- Seals the seam between a cabinet's fixed roof and its removable front cover against dripping water.
- Datum: the roof's front edge, and the top face of a steel ledge under the seam.
- Ledge: 540 long, flat from 14 in front of the edge to 5 behind it, where a bend begins.
- Roof underside: 6.8 above the ledge, from the edge backward.
- Cover flange: underside 7.2 above the ledge, ending 0.5 in front of the roof's edge. It arrives horizontally from the front and must not catch or roll the seal up.
- The cover is pushed home by hand, so the seal may press on it with no more than 100 N.
- Indoors, 0 to 40 °C. The cover is opened only for service.
- Quantity: 2,000 a year.

Two sheets at slightly different heights must press on one seal, and one of them slides in sideways. A soft closed-cell EPDM sponge suits both. I buy it as a self-adhesive profile and cut it to 540, so there is no mould to pay for.

The profile is 16 wide and 9.6 high. Under the roof it is squeezed by 2.8, or 29%. Under the cover flange it is squeezed by 2.4, or 25%. It lies from 12 in front of the roof's edge to 4 behind, so it bridges the 0.5 gap.

The front is a ramp. It starts 5 high, well below the flange at 7.2, and rises to full height over 9 mm. A square front would stand 2.4 above the flange's underside and be pushed back.

The flange presses on about 7 mm of the width. At 15 kPa that is 0.015 x 7 x 540 = 57 N, within a hand's reach.

CAD program (OpenSCAD, mm):

```openscad
// Cover seal. Soft sponge profile; the cover's top flange slides up its ramp.
// The front is toward -x. x = 0 lies 4 in front of the roof's edge, and z = 0 on the ledge's top face.

$fn = 96;

LEDGE_L = 540;
SEAL_W = 16;
SEAL_T = 9.6;
SEAL_NOSE = 5;
SEAL_RAMP = 9;

half = SEAL_W / 2;

rotate([90, 0, 0])
    linear_extrude(height = LEDGE_L, center = true)
        polygon([
            [-half, 0],
            [half, 0],
            [half, SEAL_T],
            [SEAL_RAMP - half, SEAL_T],
            [-half, SEAL_NOSE]
        ]);
```
